Customers choose the colour of this U-shaped panel on a reception robot's chest, so it comes as a separate piece that lies flush in a recess 3.15 mm deep in the body shell and shows no fastenings; 1,000 a year. Measured from the centre of the sensor window on the robot's centre line, across and up, its outer edge follows a neighbouring band through (0, -152), (54, -135), (92, -74), (121, 35), (145, 157) and (156, 241), its inner edge follows a bib through (0, 57), (52, 69), (86, 109), (112, 182) and (131, 256), and both run on to the shoulder seam. The window shows 19 x 85 mm with round ends and has a flat 27 x 93 mm flange to be glued, its front 4.4 mm behind the window's face, and the shell has a 31 x 97 mm opening round it; screws of 2.9 mm come from inside the shell at (35, -104), (66, -4) and (110, 106) on both sides, from sockets 13 to 14.5 mm behind the surface, and visitors may press with 30 N.

With no fastening in view, the panel carries its own bosses on the back. There are six, 6 mm across with 2.3 mm holes for thread-forming screws, and they stand straight back, not square to the curved skin, so that they leave the mould along the draw.

ABS moulding gives the curved skin, the bosses and the window's seat in one piece, and a new colour needs only other granules.

The wall is 2.9 mm, 0.25 mm less than the recess. The panel can't rock on the shell, yet a 30 N press soon closes the gap and the shell takes it. The outer and inner edges stand back 0.15 mm from their lines, and the ends 0.4 mm from the shoulder seam.

The window's opening is 0.2 mm larger all round than what shows. Behind it the curved wall is thickened to a flat seat, 29 x 95 mm, because a flat flange glued to the hollow side of a curved wall would touch only at its edge.

The model, in CadQuery:

```python
"""Chest panel. x runs to the robot's left, y back from the shoulder seam and z up from the floor; the window's centre is at x = 0, z = 624."""

import math
from itertools import accumulate
import cadquery as cq
from cadquery import Vector

BODY_ROWS = [
    (40, 229, 229, 229, 2.7), (90, 227, 225, 225, 2.7), (130, 223, 218, 219, 2.7), (165, 216, 208, 209, 2.7),
    (197, 208, 196, 197, 2.65), (220, 201, 187, 188, 2.65), (257, 187, 173, 172, 2.65), (293, 170, 160, 156, 2.65),
    (330, 151, 147, 140, 2.65), (367, 134, 136, 127, 2.65), (403, 123, 127, 117, 2.65), (440, 118, 121, 110, 2.65),
    (480, 119, 117, 106, 2.6), (540, 123, 114, 102, 2.6), (620, 131, 112, 99, 2.6), (720, 145, 111, 98, 2.55),
    (800, 157, 105, 98, 2.55), (850, 160, 95, 97, 2.55), (880, 152, 86, 93, 2.5), (900, 137, 77, 86, 2.45),
    (916, 112, 66, 74, 2.35), (928, 73, 52, 55, 2.3), (935, 48, 41, 42, 2.2), (941, 28, 28, 28, 2.1)]
CHEST_EDGE = [(0, -118, 472), (32, -116, 476), (54, -110, 489), (74, -100, 513), (92, -87, 550), (106, -74, 598), (121, -62, 659),
              (133, -53, 720), (145, -47, 781), (151, -40, 830), (154, -29, 856), (156, -13, 865), (157, 0, 867), (157, 12, 868)]
BIB_EDGE = [(0, -112, 681), (29, -111, 684), (52, -108, 693), (71, -103, 708), (86, -98, 733), (101, -90, 769), (112, -82, 806),
            (123, -70, 849), (131, -51, 880), (136, -25, 895), (137, 0, 900), (137, 12, 901)]
PANEL_WALL = 2.9
SEAM, SIDE_SEAM = 0.15, 0.4  # half the gap between two covers, and between the front and rear ones
FAR = 1500
AHEAD = Vector(0, -1, 0)


def both(*spots):
    """The spots and their mirror images about the centre line."""
    return [(way * x, *rest) for x, *rest in spots for way in ((1, -1) if x else (1,))]


WINDOW_Z = 624
WINDOW_SIZE = (19, 85)
WINDOW_SEAT = -108
WINDOW_LAP = 4
PILOT = 2.3
BOSS_D = 6
BOSS_LENGTH = 9
PANEL_SCREWS = both((35, 520), (66, 620), (110, 730))  # x and z


def evened(rows, count):
    """Rows at even steps, on curves that pass through the given ones and never overshoot them."""
    steps = [math.hypot(b[0] - a[0], max(abs(v - u) for u, v in zip(a[1:], b[1:]))) for a, b in zip(rows, rows[1:])]
    rates = [[(v - u) / h for u, v in zip(a, b)] for a, b, h in zip(rows, rows[1:], steps)]
    slopes = [rates[0], *([2 * p * q / (p + q) if p * q > 0 else 0 for p, q in zip(a, b)] for a, b in zip(rates, rates[1:])), rates[-1]]
    out = []
    for i in range(count):
        s, k = i * sum(steps) / (count - 1), 0
        while k < len(steps) - 1 and s > steps[k]:
            s, k = s - steps[k], k + 1
        t, h = s / steps[k], steps[k]
        out.append([(1 + 2 * t) * (1 - t) ** 2 * a + t * (1 - t) ** 2 * h * p + t * t * (3 - 2 * t) * b + t * t * (t - 1) * h * q
                    for a, b, p, q in zip(rows[k], rows[k + 1], slopes[k], slopes[k + 1])])
    return out


def oval(fullness, count, degrees=360):
    """Points round a superellipse of unit size."""
    turns = [math.radians(degrees * k / count) for k in range(count + (degrees < 360))]
    reach = [(abs(math.cos(t)) ** fullness + abs(math.sin(t)) ** fullness) ** (-1 / fullness) for t in turns]
    return [(r * math.cos(t), r * math.sin(t)) for r, t in zip(reach, turns)]


def lofted(sections, inset=0):
    """A smooth solid through sections of points (anticlockwise, rising in z), its skin moved in by inset."""
    wires, last, n = [], len(sections) - 1, len(sections[0])
    for i, row in enumerate(sections):
        points = []
        for j, p in enumerate(row):
            along = row[min(j + 1, n - 1)] - row[max(j - 1, 0)]
            up = sections[min(i + 1, last)][j] - sections[max(i - 1, 0)][j]
            points.append(p - along.cross(up).normalized() * inset)
        if i in (0, last):
            level = sum(p.z for p in points) / n
            points = [Vector(p.x, p.y, level) for p in points]
        curve = cq.Edge.makeSpline(points, parameters=list(range(n)))
        wires.append(cq.Wire.assembleEdges([curve, cq.Edge.makeLine(points[-1], points[0])]))
    return cq.Solid.makeLoft(wires)


def body(inset=0):
    """The front half of skirt and torso. It starts a tenth of its depth beyond the seam, which gives it draft."""
    sections = []
    for z, half, front, _, fullness in evened(BODY_ROWS, 52):
        past = max(front / 10, 6)
        sections.append([Vector(-half * u, past - (front + past) * v, z) for u, v in oval(fullness, 20, 180)])
    return lofted(sections, inset)


def within(edge, grow=0):
    """All that lies inside and above a panel's edge. It widens away from the seam, so that it cuts the skin nearly square."""
    low = edge[0][2] + 8
    across, up = (200, 900) if low < 600 else (300, 300)
    half = [Vector(x * across / (across - y), low + (z - low) * up / (up - y)) for x, y, z in edge]
    line = [Vector(-p.x, p.y) for p in half[:0:-1]] + half
    chords = [b - a for a, b in zip(line, line[1:])]
    ways = [(a.normalized() + b.normalized()).normalized() for a, b in zip(chords[:1] + chords, chords + chords[-1:])]
    line = [p + Vector(way.y, -way.x) * grow for p, way in zip(line, ways)]
    ends = [line[-1], line[-1] + Vector(30, 8), Vector(line[-1].x + 30, 1000), Vector(line[0].x - 30, 1000), line[0] + Vector(-30, 8), line[0]]
    wires = []
    for y in (-160, 30):
        curve, corners = ([Vector(p.x * (across - y) / across, y, low + (p.y - low) * (up - y) / up) for p in points] for points in (line, ends))
        spline = cq.Edge.makeSpline(curve, parameters=[0, *accumulate(c.Length for c in chords)])
        wires.append(cq.Wire.assembleEdges([spline, *(cq.Edge.makeLine(a, b) for a, b in zip(corners, corners[1:]))]))
    return cq.Solid.makeLoft(wires, True)


def skin(x, z, inset=0):
    """How far from the seam the body's skin lies at x and z."""
    rows = evened(BODY_ROWS, 500)

    def depth(x, z):
        _, half, front, _, fullness = min(rows, key=lambda row: abs(row[0] - z))
        past = max(front / 10, 6)
        return (front + past) * (1 - abs(x / half) ** fullness) ** (1 / fullness) - past
    return depth(x, z) - inset * math.hypot(1, (depth(x + 5, z) - depth(x - 5, z)) / 10, (depth(x, z + 5) - depth(x, z - 5)) / 10)


def patched(piece, *levels):
    """The same piece with its long faces and edges divided at these heights, which keeps its mass properties exact."""
    patches = []
    for low, high in zip((-FAR, *levels), (*levels, FAR)):
        span = cq.Solid.makeBox(2 * FAR, 2 * FAR, high - low, Vector(-FAR, -FAR, low))
        patches += piece.intersect(span, clean=False).solids().vals()
    return cq.Workplane(obj=patches[0].fuse(*patches[1:]))


def boss_ends():
    """Where the bosses behind the panel end."""
    return [Vector(x, -round(skin(abs(x), z, PANEL_WALL) - BOSS_LENGTH - 1.5), z) for x, z in PANEL_SCREWS]


def window_pad(grow, start, length, draft):
    """A prism with round corners, ahead from start; with draft it narrows, with a negative draft it widens."""
    less = length * math.tan(math.radians(draft))
    width, height = (s + 2 * grow for s in WINDOW_SIZE)
    radius = WINDOW_SIZE[0] / 2 + grow - 0.1
    near, far = (cq.Sketch().rect(width - 2 * k, height - 2 * k).vertices().fillet(radius - k) for k in (0, less))
    return (
        cq.Workplane("XZ", origin=(0, start, WINDOW_Z))
        .placeSketch(near, far.moved(cq.Location(Vector(0, 0, length))))
        .loft(ruled=True)
    )


def panel_room():
    """The room behind the panel, round its screw bosses."""
    ends = boss_ends()
    wide = BOSS_D / 2 + 30 * math.tan(math.radians(1))
    bosses = [cq.Solid.makeCone(BOSS_D / 2, wide, 30, p, AHEAD) for p in ends]
    pilots = [cq.Solid.makeCylinder(PILOT / 2, BOSS_LENGTH + 1, p - AHEAD, AHEAD) for p in ends]
    seat = window_pad(WINDOW_LAP + 1, WINDOW_SEAT, 10, -3)
    return body(PANEL_WALL).cut(*bosses, seat.val()).fuse(*pilots)


half_space = cq.Workplane("XZ", origin=(0, -SIDE_SEAM, 0)).rect(2 * FAR, 2 * FAR).extrude(FAR)

panel = (
    cq.Workplane(obj=body())
    .intersect(half_space)
    .intersect(within(CHEST_EDGE, -SEAM))
    .cut(within(BIB_EDGE, SEAM))
    .cut(panel_room())
    .cut(window_pad(0.2, WINDOW_SEAT + 1, 10, 0.5))
)

result = patched(panel, 560, 700)
```
